Job: insulate the rear end of one stator tooth, guide its coil, and hold the terminal where the wire ends. Datum: the core's rear face, the tooth's centre line and the motor's axis.

The tooth is 4.6 mm wide from radius 18.1 to 24.3 mm, with a shoe 7.4 mm wide down to the 34 mm bore (radius 17 mm), where a rotor turns. Slot films of 0.19 mm stand 2 mm out of the core along the tooth and must be lapped. The coil's end builds up 2.8 mm, in five nested layers of 10, 9, 10, 9 and 8 turns. Behind the tooth, the core has a notch 2.05 mm wide with its floor at radius 26.35 mm. The frame's bore has a radius of 27.5 mm; the next tooth is 30 degrees on.

The terminal is a pin of 0.6 × 6 mm at radius 25.2 mm, 5.5 degrees off centre. A ring board, 1.2 mm thick with a 36.5 mm opening, rests 5.7 mm above the core and is soldered to the pin.

Live parts see 325 V, and the winding 130 °C. Twelve per motor, 480,000 a year.

Solder heat at the pin and 130 °C at the wire point to PPS with 40 percent glass, injection-moulded round the pin. The mould parts at the face that lies on the core.

The saddle has the tooth's own 4.6 mm width, so the films lap its sides. It is 2.5 mm high with edges of 0.5 mm radius for the wire. With 2.8 mm of coil on it the winding reaches 5.3 mm, so cheeks of 5.7 mm hold it in, except at the terminal's shelf, and the outer one also carries the ring board.

Beside the centre the outer cheek drops to a shelf at 4.2 mm. The pin is buried for 2.7 mm below it, has 1.5 mm free for the wrapped wire, and ends 0.6 mm above the board. The winding stands 1.1 mm higher than the shelf. At 0.56 mm a layer, the first three layers end at 4.18 mm and are still held; the last two, of 9 and 8 turns, have no cheek there and only the grooves of the layer below to keep them. They must be wound into those grooves, for a stray turn can slip onto the shelf.

A tongue on the inner cheek rises to 8.3 mm and leads the board's opening into place, with about 0.15 mm of play a side. A peg 1.5 mm long in the core's notch places the cap. It is 0.1 mm narrower than the notch, which is open outward, so it doesn't grip: the winding fixture must hold the cap on the core until the coil is on. The inner cheek stays 0.15 mm behind the bore.

The part in CadQuery (millimetres):

```python
"""Terminal insulator. The rear end cap: a terminal pin is moulded into its shelf, and a tongue on its inner cheek centres the ring board."""

import math
import cadquery as cq

LEAD = 0.5  # lead-in chamfer
BREAK = 0.3
DRAFT = 1
KEY_PIN_WAY = 2.05
STATOR_D = 56
TOOTH_W, SLOT_FLOOR, SLOT_R = 4.6, 24.3, 0.3
SHOE_W, SHOE_Y, SHOE_ROOT = 7.4, 17.4, 18.1
BACK_NOTCH_Y = 26.35  # floor of a notch behind each tooth, where the yoke carries least flux
PEG_T, PEG_H, PEG_PLAY = 0.8, 1.5, 0.1  # the end caps' pegs sit in those notches
LINER_LAP = 2
SADDLE_R = 0.5
SADDLE_H = LINER_LAP + SADDLE_R
CHEEK_H, INNER_CHEEK, OUTER_CHEEK = 5.7, (6.4, 17.15), (11.6, 27.2)  # width of each cheek, and radius of its round face
TERMINAL_D, TERMINAL_L, TERMINAL_Z, TERMINAL_R, TERMINAL_ANGLE = 0.6, 6, 1.5, 25.2, -5.5
SHELF_X = 1.2
SHELF_H = 4.2
BOARD_PILOT = (2.4, 8.3)  # width and height of the tongues that lead the ring board onto the pins


def turn(x, y, angle):
    a = math.radians(angle)
    return x * math.cos(a) - y * math.sin(a), x * math.sin(a) + y * math.cos(a)


def clock(radius, angle):
    """A point at that angle from the top."""
    return turn(0, radius, angle)


TERMINAL_AT = clock(TERMINAL_R, TERMINAL_ANGLE)


def inner_cheek(width):
    """Plan of the cheek on the tooth's shoe."""
    back = [(SHOE_W / 2, SHOE_Y), (TOOTH_W / 2, SHOE_ROOT), (-TOOTH_W / 2, SHOE_ROOT), (-SHOE_W / 2, SHOE_Y)]
    return (
        cq.Sketch()
        .polygon([(0, 0), *back, (0, 0)])
        .rect(width, STATOR_D, mode="i")
        .circle(INNER_CHEEK[1], mode="s")
    )


def outer_cheek(left, right):
    """Plan of the cheek on the yoke."""
    return (
        cq.Sketch()
        .push([((left + right) / 2, SLOT_FLOOR + TOOTH_W / 2)])
        .rect(right - left, TOOTH_W)
        .reset()
        .circle(OUTER_CHEEK[1], mode="i")
    )


def end_cap(right, right_h):
    """A saddle for the wire between two cheeks. It has the tooth's own outline, so that the liners lap it; right of x = right its outer cheek is right_h high."""
    half = OUTER_CHEEK[0] / 2
    cap = (
        cq.Workplane("XY")
        .box(TOOTH_W, SLOT_FLOOR - SHOE_ROOT + SADDLE_R, SADDLE_H, centered=(True, True, False))
        .translate((0, (SHOE_ROOT + SLOT_FLOOR) / 2, 0))
        .edges("|Y and >Z")
        .fillet(SADDLE_R)
    )
    cap = cap.union(cq.Workplane("XY").placeSketch(inner_cheek(INNER_CHEEK[0])).extrude(CHEEK_H, taper=0.6 * DRAFT))
    cap = cap.union(cq.Workplane("XY").placeSketch(outer_cheek(-half, half)).extrude(CHEEK_H, taper=0.6 * DRAFT))
    if right < half:
        cap = cap.cut(
            cq.Workplane("XY", origin=(0, 0, right_h))
            .center(right + half, SLOT_FLOOR)
            .rect(2 * half, 2 * half)
            .extrude(CHEEK_H, taper=-DRAFT)
        )
    peg_t = PEG_T - PEG_PLAY / 2
    peg = (
        cq.Workplane("XY")
        .center(0, BACK_NOTCH_Y + PEG_PLAY / 2 + peg_t / 2)
        .rect(KEY_PIN_WAY - PEG_PLAY, peg_t)
        .extrude(-PEG_H)
        .edges("|Z")
        .fillet(SLOT_R)
    )
    return cap.union(peg)


def make_terminal_pin():
    r = TERMINAL_D / 2
    return (
        cq.Workplane("XZ")
        .polyline([(0, 0), (r, 0), (r, TERMINAL_L - BREAK), (r / 3, TERMINAL_L), (0, TERMINAL_L)])
        .close()
        .revolve(360, (0, 0, 0), (0, 1, 0))
    )


tongue = cq.Workplane("XY").placeSketch(inner_cheek(BOARD_PILOT[0])).extrude(BOARD_PILOT[1], taper=0.5 * DRAFT)

result = (
    end_cap(SHELF_X, SHELF_H)
    .union(tongue)
    .edges(">Z")
    .edges(">Y")
    .chamfer(LEAD)
    .cut(make_terminal_pin().translate((*TERMINAL_AT, TERMINAL_Z)))
)
```
